A spherical propellant tank on a rocket lander stands on a bolted seat, and its top needs holding sideways to the frame. With the tank's axis as datum and x outward, the cap on top is 120 mm across, with four M10 bolts on a 90 mm circle and, on half the tanks, a 44 mm boss standing up in the middle. The frame offers two M8 threads at (-413, ±427), level with the cap's top face, but welding may leave the tank's top up to 15 mm off. Steering puts about 300 N sideways on the top. Filled with liquid at -183 °C, the aluminium tank shrinks and its top sinks about 5 mm while the frame stays warm. Yearly need: four.

The stay must be stiff sideways yet let the top sink 5 mm. A flat V of 6 mm 6061 plate does both, laser-cut in one piece with no joints to wear.

Its two arms, 26 mm wide, reach 594 mm to the frame and form a triangle. They stand almost square to each other, so a push in line with one arm puts all 300 N into it. The free length is about 507 mm, which buckles at roughly 1.2 kN even if its ends could hinge. Downward the arm is thin: 5 mm of sink bends it to 3 x 69,000 x 5 x 6 / 507² = 24 MPa.

The hub matches the 120 mm cap, with 11 mm bolt holes and a 46 mm hole round the boss. The arms end in 54 mm pads. Their 9 mm holes are marked and drilled once the tank is bolted down; even 15 mm off centre, 7.5 mm of metal remains at the edge. The program draws these holes at the pads' centres, where they fall if the tank stands true, so leave them out of the laser's file.

The part in FreeCAD (millimetres):

```python
"""Tank stay. Holds the tank's top sideways, and flexes as the cold tank shrinks. Its pads are drilled once the tank is bolted on its seat."""

import FreeCAD as App
import Part
from FreeCAD import Vector
from math import atan2, cos, degrees, hypot, radians, sin, sqrt

CLEARANCE = {3: 3.4, 5: 5.5, 6: 6.6, 8: 9, 10: 11, 16: 16.5}
CORNER = 700
TOP_AT = 502
STAY_HOLE = (75, -75)
TANK_AT = CORNER * sqrt(2)
BOSS_D = 120
CAP_PCD = 90
STAY_T = 6
STAY_W = 26
STAY_PAD = 54  # room for holes that are marked from the frame's threads, wherever within 15 the tank's top has come to stand


def polar(radius, angle):
    return radius * cos(radians(angle)), radius * sin(radians(angle))


def bolt_circle(pcd, count=4, first=45):
    return [polar(pcd / 2, first + 360 * k / count) for k in range(count)]


STAY_ENDS = [(TOP_AT + STAY_HOLE[0] - TANK_AT, side * (TOP_AT + STAY_HOLE[1])) for side in (1, -1)]

piece = Part.makeCylinder(BOSS_D / 2, STAY_T)
arms = []
for x, y in STAY_ENDS:
    arm = Part.makeBox(hypot(x, y), STAY_W, STAY_T, Vector(0, -STAY_W / 2, 0))
    arms.append(arm.rotated(Vector(0, 0, 0), Vector(0, 0, 1), degrees(atan2(y, x))))
    arms.append(Part.makeCylinder(STAY_PAD / 2, STAY_T, Vector(x, y, 0)))
piece = piece.multiFuse(arms).removeSplitter()

holes = []
for d, places in ((46, [(0, 0)]), (CLEARANCE[10], bolt_circle(CAP_PCD)), (CLEARANCE[8], STAY_ENDS)):
    for x, y in places:
        holes.append(Part.makeCylinder(d / 2, STAY_T + 2, Vector(x, y, -1)))
piece = piece.cut(holes).removeSplitter()

result = piece
Part.show(result)
```
